The outer end of a collaborative robot's forearm is the place most likely to bump a person or a bench. It needs a soft guard over the painted casting, 2,000 a year.

Take the barrel's axis as datum, with distances along it from the arm's middle plane. The barrel has a radius of 48 mm at 66 mm and narrows by 1.2° a side. From about 103 mm a cone at 44° to the axis takes over, with a well-rounded corner between them. A crown of 75 mm radius closes the end at 130 mm.

The forearm's neck joins the barrel from below, so stay within 30 mm under the axis. Start no nearer than 70 mm, and keep within 54 mm of the axis. The guard has to stay on when it is rubbed or knocked, and must show no screws.

The guard should yield where the barrel turns into its cone, since that corner strikes first. I mould it in TPU, which is soft enough to give.

The inside follows the casting with a gap of 0.15 mm for adhesive, so the whole surface bonds and no fastener shows. Outside, a nearly straight band and a cone meet in a crease at 104 mm. The casting's corner is rounded and the guard's is not, so the rubber is thickest there, about 5 mm. It thins to roughly 2.6 mm at the band's edge. Over the cone it is thinnest about 6 mm short of the inner rim, at 0.7 mm; the rim itself has 1 mm.

Seen from the side it is a horseshoe: it wraps the top and both flanks, and ends about 23 mm below the axis, clear of the neck. Corners of 14 mm radius leave no tips along the band that would peel. Where the horseshoe's two ends meet the inner rim, a straight cut would leave a sharp corner on each side, of about 77° and only 1 mm thick, which a rub can lift. So both are rounded as well, by 10 mm as seen from the side. The surface slopes away from that view, and on it the curve is nowhere tighter than 5 mm. Where it runs out at the rim, the angle that remains is blunt, about 130° or more. The mould parts along this edge up to the crease.

The model, in CadQuery:

```python
"""Forearm cap. A soft grey horseshoe, bonded round the forearm's dome."""

import math
import cadquery as cq

DRUM_R = 48


def sin(a):
    return math.sin(math.radians(a))


def cos(a):
    return math.cos(math.radians(a))


def tan(a):
    return math.tan(math.radians(a))


def polar(r, a):
    return r * cos(a), r * sin(a)


def blended(a, b, width):
    """Two bodies joined with a fillet."""
    h = max(width - abs(a - b), 0) / width if width else 0
    return min(a, b) - h ** 3 * width / 6


def trimmed(a, b, width):
    """What two bodies share, with a rounded edge."""
    return -blended(-a, -b, width)


def surface_point(form, start, way, wall):
    t = 0
    for _ in range(60):
        inside = -form(start[0] + t * way[0], start[1] + t * way[1], start[2] + t * way[2]) - wall
        t += inside
        if abs(inside) < 1e-4:
            break
    return t


FOREARM_DOME = 130
FOREARM_CONE = dict(y=103, slope=44, crown_r=75)


def forearm_barrel(r, y):
    cone = (r - DRUM_R) * cos(FOREARM_CONE["slope"]) + (y - FOREARM_CONE["y"]) * sin(FOREARM_CONE["slope"])
    crown = math.hypot(r, max(y - FOREARM_DOME + FOREARM_CONE["crown_r"], 0)) - FOREARM_CONE["crown_r"]
    return trimmed(r - DRUM_R - blended(0, 66 - y, 6) * tan(1.2), trimmed(cone, crown, 8), 16)


DOWN = (0, 0, -1)
BUMPER = dict(t=2.2, gap=0.15, start=72, crease=104, rim=1.15, side=((73, 60), (76, -12, 14), (104, -24, 14), (124.4, -16, 10), (124.4, 60)))      # the 10 rounds the horseshoe's ends at the inner rim, which reaches 124.3


def bumper_curve(lift):
    """The forearm barrel's outline, lifted off its surface."""
    form, centre = lambda r, y, _: forearm_barrel(r, y), (0, BUMPER["start"] - 4, 0)
    spots = [(a, surface_point(form, centre, (*polar(1, a), 0), -lift)) for a in range(0, 65, 4)]
    return [(t * cos(a), centre[1] + t * sin(a)) for a, t in spots]


def bumper_outside():
    """A band with draft and a cone, which meet in a crease."""
    r = DRUM_R + BUMPER["gap"] + BUMPER["t"]
    return [(r + 0.3, BUMPER["start"] - 4), (r - 0.3, BUMPER["crease"]), bumper_curve(BUMPER["rim"])[-1]]


inside = bumper_curve(BUMPER["gap"])
band = (
    cq.Workplane(cq.Plane(origin=(0, 0, 0), xDir=DOWN, normal=(1, 0, 0)))
    .polyline([inside[0], *bumper_outside(), inside[-1]])
    .spline(inside[-2::-1], includeCurrent=True)
    .close()
    .revolve(360, (0, 0, 0), (0, 1, 0))
)

side = cq.Workplane("YZ").polyline([p[:2] for p in BUMPER["side"]]).close().extrude(60, both=True)
for y, z, r in (p for p in BUMPER["side"] if len(p) == 3):
    side = side.edges(cq.selectors.NearestToPointSelector((0, y, z))).fillet(r)

result = band.intersect(side)
```
